Please design the holder that keeps an insulating barrier upright on the back wall of a meter box. The barrier is a board 5 mm thick and 130 mm high, standing 82 mm out from the wall, with its back edge 1.5 mm off it. It supports two copper bars.

Origin: the board's mid-plane, halfway up. Tabs extend the board's ends, 7 to 27 mm from the wall, to 68.5 mm up and 72 mm down. The wall has M5 nuts at 9.5 left, 56 up and at 9.5 right, 55 down. The lower screw also clamps a foot moulded on the board. The fitter puts the board into the holder from the front, on the bench, then screws both to the wall from the front.

A live bar crosses the board, 22 mm from the wall and within 19 mm of mid-height. Keep metal 12.7 mm away from it. Dry side of an outdoor box, 15,000 a year.

One screw through the foot can't keep an 82 mm board upright, so the holder grips it at both ends. It is a U of 1.5 mm galvanised steel, 29 mm wide and stamped. Its floor fills the 1.5 mm under the board and passes 20.5 mm behind the live bar.

The two upstands are 32 mm high. The upper one has a closed window, 5.3 x 20.4 mm, which hooks the board's upper tab. The lower one has a slot open to the front, so the lower tab can swing straight in. The upper upstand is 0.5 mm from the board's end and the lower one 4.5 mm. The fitter drops the board 3.5 mm, lays it in, and pushes it up into the window. The foot's screw then locks it.

With 0.15 mm on each face, the slots stop the board from leaning. Two 5.5 mm holes match the wall's nuts; a third sits 38 mm up.

CAD program (FreeCAD, mm):

```python
"""Barrier bracket."""

import FreeCAD as App
import Part
from FreeCAD import Vector

SHEET = 1.5
BARRIER_T = 5
BRACKET_ENDS, BRACKET_W, BRACKET_H, BARRIER_TAB = (-71, 67), 29, 32, (7, 27)
BRACKET_SCREWS = [(-9.5, 56), (9.5, -55)]


def block(x0, x1, y0, y1, z0, z1):
    """A box between these limits."""
    return Part.makeBox(x1 - x0, y1 - y0, z1 - z0, Vector(x0, y0, z0))


def rounded_block(y0, y1, z0, radius):
    """A block as wide as the bracket, with its two lower edges along x rounded."""
    body = block(-BRACKET_W / 2, BRACKET_W / 2, y0, y1, z0, BRACKET_H)
    edges = [e for e in body.Edges if abs(e.CenterOfMass.z - z0) < 0.01 and abs(e.CenterOfMass.x) < 0.01]
    return body.makeFillet(radius, edges)


(y0, y1), slot = BRACKET_ENDS, BARRIER_T / 2 + 0.15

# Bent sheet: the inside radius equals the sheet thickness
bracket = rounded_block(y0, y1, 0, 2 * SHEET)
bracket = bracket.cut(rounded_block(y0 + SHEET, y1 - SHEET, SHEET, SHEET))

# Closed slot in one upright, open slot in the other
bracket = bracket.cut(block(-slot, slot, 0, y1, BARRIER_TAB[0] - 0.2, BARRIER_TAB[1] + 0.2))
bracket = bracket.cut(block(-slot, slot, y0, 0, BARRIER_TAB[0] - 0.2, BRACKET_H))

for x, y in BRACKET_SCREWS + [(BRACKET_SCREWS[0][0], 38)]:
    bracket = bracket.cut(Part.makeCylinder(2.75, SHEET + 2, Vector(x, y, -1)))

result = bracket.removeSplitter()
Part.show(result)
```
